This main piece of a microscope camera adapter holds a camera and a lens true to a photo port, without glare; 2,000 are needed a year, light in weight and wiped with ethanol. Heights are from the port's end face, where it sits under a 140 N clamp: the port's sharp-edged bore is 30 mm and 8 mm deep, a nut lowered from above (51 mm inside, lip bore 47.5 mm) presses at 6 mm, and a 1 kg C-mount camera (1"-32 UN, male thread at most 4 mm long) lands at 25.5 ±0.03 mm. From below enter a 24.95 mm spacer, stopping at 16.5 ±0.02 mm, a 25 mm lens with its rim at 8.3 to 13.9 mm, and an M26 x 0.5 ring at 5.3 to 8.3 mm, while a 22 mm light path stays open.

Everything here is round and shares one axis, so I turn it from 6061-T6 bar and anodise it black, which keeps it light and dark inside. The spigot, seat, lens bore and lens shoulder are cut in one chucking, since the lens must be true to the port.

The spigot is 29.95 mm and 6 mm long, with a 0.8 mm lead-in and an undercut 0.3 mm deep that clears the port's sharp edge. A 50.5 mm flange passes through the nut and gives its lip 1.2 mm of overlap a side. The lens bore is 25.05 mm. The ring's thread starts at the spigot's mouth and leaves 1.7 mm of wall at the undercut.

Above the lens, 25 V-grooves in a 22.4 mm bore break up stray light. The nose is 3.9 mm long with a 0.9 mm relief, so the camera lands on the 30 mm shoulder and not on the thread's end. The 40 mm barrel is the hand grip.

The part in CadQuery (millimetres):

```python
"""Body. Z is 0 at the spigot's lower end, so the port's end face is at Z = 6."""

import cadquery as cq

EDGE, FINE_EDGE = 0.3, 0.2  # broken edges, outside and along the light's path
CHAMFER = 0.5
CORNER_R, NECK_R = 0.4, 0.2  # inside corners, and the root of the spigot's undercut
RELIEF_OVER = 0.2  # an inside relief is this much wider than its thread
LENS_PLAY = 0.05
SPIGOT_PLAY = 0.05
PORT_BORE, SPIGOT_H, LEAD_IN = 30, 6, 0.8
UNDERCUT_W, UNDERCUT_DEPTH = 1, 0.3  # lets the seat land on a sharp-edged bore
SPIGOT_D = PORT_BORE - SPIGOT_PLAY
NECK_D = SPIGOT_D - 2 * UNDERCUT_DEPTH
FLANGE_D, FLANGE_H = 50.5, 6  # its underside is the seat; it passes through the nut's thread
BARREL_D, BARREL_H = 40, 16.5
SHOULDER_D, SHOULDER_H = 30, 3
NOSE_D = 25.4
NOSE_H = 3.9
NOSE_RELIEF_D, NOSE_RELIEF_W = 24.4, 0.9
FLANGE_Z = SPIGOT_H + FLANGE_H
BARREL_Z = FLANGE_Z + BARREL_H
SHOULDER_Z = BARREL_Z + SHOULDER_H
BODY_H = SHOULDER_Z + NOSE_H
RING_D = 26
RING_RELIEF_W = 1.3
LENS_BORE_Z, CEILING_Z = 16, 22.5  # the bore that centres the lens, and the shoulder that is its datum
TRAP_D, TRAP_GROOVES, TRAP_PITCH, TRAP_DEPTH = 22.4, 25, 0.5, 0.2  # light-trap bore and its 90 degree V grooves
LENS_D = 25
LENS_BORE = LENS_D + LENS_PLAY


def half_section(*corners):
    """The section of a turned piece, from corners given as (diameter, height)."""
    return cq.Workplane("XZ").polyline([(d / 2, z) for d, z in corners]).close()


def rims(piece, *corners):
    """The circular edges of a turned piece at these (diameter, height) corners."""
    return piece.edges("%CIRCLE").filter(
        lambda edge: any(abs(2 * edge.radius() - d) + abs(edge.Center().z - z) < 1e-4 for d, z in corners)
    )


relief_d, relief_z = RING_D + RELIEF_OVER, LENS_BORE_Z - RING_RELIEF_W
thread_z = SHOULDER_Z + NOSE_RELIEF_W

# spigot, undercut, flange, barrel, shoulder and nose
body = half_section(
    (0, 0), (SPIGOT_D, 0), (SPIGOT_D, SPIGOT_H - UNDERCUT_W), (NECK_D, SPIGOT_H),
    (FLANGE_D, SPIGOT_H), (FLANGE_D, FLANGE_Z), (BARREL_D, FLANGE_Z), (BARREL_D, BARREL_Z),
    (SHOULDER_D, BARREL_Z), (SHOULDER_D, SHOULDER_Z), (NOSE_RELIEF_D, SHOULDER_Z),
    (NOSE_RELIEF_D, thread_z), (NOSE_D, thread_z), (NOSE_D, BODY_H), (0, BODY_H),
).revolve(360, (0, 0, 0), (0, 1, 0))

# ring thread, relief, lens bore and light trap
bore = half_section(
    (0, 0), (RING_D, 0), (RING_D, relief_z), (relief_d, relief_z), (relief_d, LENS_BORE_Z),
    (LENS_BORE, LENS_BORE_Z), (LENS_BORE, CEILING_Z), (TRAP_D, CEILING_Z), (TRAP_D, BODY_H), (0, BODY_H),
).revolve(360, (0, 0, 0), (0, 1, 0))
body = body.cut(bore)

body = rims(body, (SPIGOT_D, 0)).chamfer(LEAD_IN)
body = rims(body, (FLANGE_D, SPIGOT_H), (BARREL_D, BARREL_Z), (NOSE_D, BODY_H)).chamfer(CHAMFER)
body = rims(body, (FLANGE_D, FLANGE_Z), (SHOULDER_D, SHOULDER_Z), (NOSE_D, thread_z)).chamfer(EDGE)
body = rims(body, (RING_D, 0), (LENS_BORE, LENS_BORE_Z), (TRAP_D, BODY_H)).chamfer(FINE_EDGE)
body = rims(body, (BARREL_D, FLANGE_Z), (SHOULDER_D, BARREL_Z)).fillet(CORNER_R)
body = rims(body, (NECK_D, SPIGOT_H)).fillet(NECK_R)

# light-trap grooves
grooves = (
    cq.Workplane("XZ")
    .pushPoints([(TRAP_D / 2, BODY_H - TRAP_PITCH * (i + 1)) for i in range(TRAP_GROOVES)])
    .polygon(4, 2 * TRAP_DEPTH)
    .revolve(360, (0, 0, 0), (0, 1, 0))
)
result = body.cut(grooves)
```
